- The pivot of a wheel rocker in a driverless vehicle. The rocker swings ±3° on it.
- Datum: slot-side face of the inner support, x = 0, counted outward.
- Supports, reamed 25 in line: x 0 to 13 and x 179.5 to 191.5.
- Rocker bushes, bore 25: x 15 to 35 and x 157.5 to 177.5.
- Load: 5.6 kN in all, up to 4 kN of it on the outer bush.
- A skirt covers the outer end at x 191.5. With the skirt off, that is the only side from which the pin can go in or out.
- On the slot side it may stand out by 10. A 5 mm keeper plate lies there against the support, its edge 9.7 from the pin's axis, and must hold the pin endways.
- 600 a year.

A plain turned pin fits the job. Bending is worst at the outer bush, whose middle is 18 from the middle of its support: 4 kN x 18 mm = 72 N·m, or 47 MPa on a 25 mm pin. 42CrMo4 has ample margin, and is harder than mild steel where the bushes rub.

I turn it to 24.96, so it slides through four reamed or bushed bores by hand. It ends at x 190.5, 1 mm short of the skirt. At the other end it stands out 9, with a groove 5.15 wide and 19 in diameter for the keeper. The groove goes all round, so it is made in the same turning and the pin can go in at any angle; the keeper doesn't stop it from turning.

An M8 thread, 16 deep, in the outer end takes a puller, since nobody can push from the slot. Both ends have 1 mm chamfers to find the bores.

The part in CadQuery (millimetres):

```python
"""Rocker pin, built along z: z = 0 is the slot-side face of the inner support, and z counts outward as x does above."""

import cadquery as cq

HALF = 525
SKIN = 1.5
FORK_X = 230
SLOT_HALF = 102
SLOT_OUT = FORK_X + SLOT_HALF
PIVOT_D = 25
PIN_OUT = 9
KEEPER_T = 5
PIN_GROOVE = 19
PULLER_THREAD = (8, 16)
PIN_SHORT = 1  # the pin ends so far behind the skirt, which leaves room for weld pull and paint
RUN = 0.04
COARSE = {3: 0.5, 4: 0.7, 5: 0.8, 6: 1, 8: 1.25, 10: 1.5}


def tap_blind(z, d, depth):
    """Blind threads, with the tap drill's run-on and point."""
    core, floor = round(d - COARSE[d], 1), depth + 3 * COARSE[d]
    return (
        cq.Workplane("XZ", origin=(0, 0, z))
        .polyline([
            (0, 0),
            (d / 2, 0),
            (d / 2, -depth),
            (core / 2, -depth),
            (core / 2, -floor),
            (0, -floor - 0.3 * core),
        ])
        .close()
        .revolve(360, (0, 0, 0), (0, 1, 0))
    )


PIN_L = HALF - SKIN - PIN_SHORT - SLOT_OUT

d, groove = PIVOT_D - RUN, -KEEPER_T - 0.15
keeper_groove = (
    cq.Workplane("XY", origin=(0, 0, groove))
    .circle(d)
    .circle(PIN_GROOVE / 2)
    .extrude(-groove)
)
pin = (
    cq.Workplane("XY", origin=(0, 0, -PIN_OUT))
    .circle(d / 2)
    .extrude(PIN_OUT + PIN_L)
    .faces("<Z or >Z")
    .edges()
    .chamfer(1)
    .cut(keeper_groove)
    .cut(tap_blind(PIN_L, *PULLER_THREAD))
)

result = pin
```
